Please design the floor of a lab chiller's frame. It carries the whole machine, 220 kg full, on four castors. Datum: centre of its top face, x right, y rearward, mm.

- Castors below: M8, 72 x 45 pattern, centred at (±251, ±285).
- Posts, 30 square, welded on at (±285, ±333).
- Two 40 wide cross tubes welded below at y ±150.
- Compressor: M8, 190 x 190 pattern, centred at (40, 170).
- Vessels: one M8 each at (-215, 30) and (-175, 240).
- Condenser: M6 at (±215, -345) and (±215, -220).
- Pressure switch: M4 at (255, 180) and (255, 230).
- Panels: inner faces at x ±313.8 and y ±363.8, lower edges 25 below the datum. M4 screws 17 below it, at x ±200 front and rear, y ±250 on the sides.

Indoor use with some condensation; 500 a year.

The base must pass the posts' load into the castors and give the panels something to screw to. One folded tray does both. It is S235, 3 mm thick, laser-cut, folded, and painted after the frame is welded.

All four edges fold down 25 mm, to the panels' lower edge. This stiffens the floor, and the outer faces land on the panels' inner faces at ±313.8 and ±363.8. The corners are notched at x ±270 and y ±318, so each post stands against two cut edges and can be welded there. A post's centre is then 59 mm from its castor's, which keeps the load's path through the sheet short.

M8 and M6 bolts get clearance holes of 9 and 6.6 mm. The ten M4 points get 5.4 mm holes for clinch nuts, so their screws go in from one side, with no loose nut to hold under the floor. In the flanges their centres lie 8 mm from the lower edge. Bends have an inside radius of 3 mm, one thickness.

The model, in FreeCAD:

```python
"""Base."""

import math

import FreeCAD as App
import Part
from FreeCAD import Vector

HALF_W = 315
HALF_D = 365
SHEET = 1.2
BASE_T = 3
Z_SKIRT = 85
Z_SEAM = 655
Z_BASE = 110
POST_X = 270
POST_Y = 318
M6_CLEAR = 6.6
M8_CLEAR = 9
M4_CLINCH = 5.4
Z_LOW_SCREW = Z_SKIRT + 8
Z_MID_SCREW = Z_SEAM - 12
GRILLE_SCREW_X = 200
SIDE_SCREW_Y = 250
CASTOR_X = 251
CASTOR_Y = 285
CASTOR_HOLES = (72, 45)
FINS_Y = (-345, -225)
CONDENSER_FEET = [(x, y) for x in (-215, 215) for y in (FINS_Y[0], FINS_Y[1] + 5)]
COMPRESSOR = (40, 170)
COMPRESSOR_FEET = 190
RECEIVER = (-215, 30)
ACCUMULATOR = (-175, 240)
CUTOUT = (255, 205)
CUTOUT_SCREW = 25
Z = Vector(0, 0, 1)
BOTH = (-1, 1)


def corners(x, y):
    return [(-x, -y), (x, -y), (x, y), (-x, y)]


def wall(k):
    """The placement of an outer wall, with x along it, y up and z outwards."""
    turn = App.Placement(Vector(0, 0, 0), App.Rotation(Z, 90 * k))
    distance = HALF_W if k % 2 else HALF_D
    return turn * App.Placement(Vector(0, -distance, 0), App.Rotation(Vector(1, 0, 0), 90))


WALL_X = HALF_W - SHEET
CASTORS = corners(CASTOR_X, CASTOR_Y)
CASTOR_BOLTS = [(x + u, y + v) for x, y in CASTORS for u, v in corners(CASTOR_HOLES[0] / 2, CASTOR_HOLES[1] / 2)]
MOUNTS = [(COMPRESSOR[0] + u, COMPRESSOR[1] + v) for u, v in corners(COMPRESSOR_FEET / 2, COMPRESSOR_FEET / 2)]
CUTOUT_SCREWS = [(CUTOUT[0], CUTOUT[1] + s * CUTOUT_SCREW) for s in BOTH]
SIDE_SCREWS = [(s * SIDE_SCREW_Y, z) for z in (Z_LOW_SCREW, Z_MID_SCREW) for s in BOTH]
GRILLE_SCREWS = [(s * GRILLE_SCREW_X, Z_LOW_SCREW) for s in BOTH]
FRONT, RIGHT, REAR, LEFT = [wall(k) for k in range(4)]


def flange(a, b, t, depth):
    """The sheet bent down from the edge a-b of a plate under z = 0, with an inside radius of t."""
    along = b - a
    out = along.cross(Z)
    out.normalize()

    def point(u, v):
        return a + out * u - Z * v

    def bend(r):
        return point(r * math.sin(math.pi / 4), 2 * t - r * math.cos(math.pi / 4))

    profile = Part.Wire([
        Part.Arc(point(0, 0), bend(2 * t), point(2 * t, 2 * t)).toShape(),
        Part.LineSegment(point(2 * t, 2 * t), point(2 * t, depth)).toShape(),
        Part.LineSegment(point(2 * t, depth), point(t, depth)).toShape(),
        Part.LineSegment(point(t, depth), point(t, 2 * t)).toShape(),
        Part.Arc(point(t, 2 * t), bend(t), point(0, t)).toShape(),
        Part.LineSegment(point(0, t), point(0, 0)).toShape(),
    ])
    return Part.Face(profile).extrude(along)


def drill(shape, places, d, face=App.Placement()):
    """Holes in a shape, at places on the xy plane of face."""
    holes = []
    for x, y in places:
        hole = Part.makeCylinder(d / 2, 4 * BASE_T, Vector(x, y, -2 * BASE_T))
        holes.append(hole.transformed(face.toMatrix()))
    return shape.cut(holes)


def tray(half_y, t, depth):
    """A floor with four flanges, notched at the corners for the posts."""
    x, y = WALL_X - 2 * t, half_y - 2 * t
    half = [(-POST_X, -y), (POST_X, -y), (POST_X, -POST_Y), (x, -POST_Y), (x, POST_Y), (POST_X, POST_Y)]
    outline = [Vector(u, v, 0) for u, v in half + [(-u, -v) for u, v in half]]
    floor = Part.Face(Part.makePolygon(outline + outline[:1])).extrude(-Z * t)
    flanges = [flange(outline[i], outline[i + 1], t, depth) for i in (0, 3, 6, 9)]
    return floor.multiFuse(flanges).removeSplitter()


part = tray(HALF_D - SHEET, BASE_T, Z_BASE - Z_SKIRT)
part = drill(part, CASTOR_BOLTS + MOUNTS + [RECEIVER, ACCUMULATOR], M8_CLEAR)
part = drill(part, CONDENSER_FEET, M6_CLEAR)
part = drill(part, CUTOUT_SCREWS, M4_CLINCH)
down = App.Placement(Vector(0, 0, -Z_BASE), App.Rotation())
for face in (FRONT, REAR):
    part = drill(part, GRILLE_SCREWS, M4_CLINCH, down * face)
for face in (LEFT, RIGHT):
    part = drill(part, SIDE_SCREWS[:2], M4_CLINCH, down * face)

result = part
Part.show(result)
```
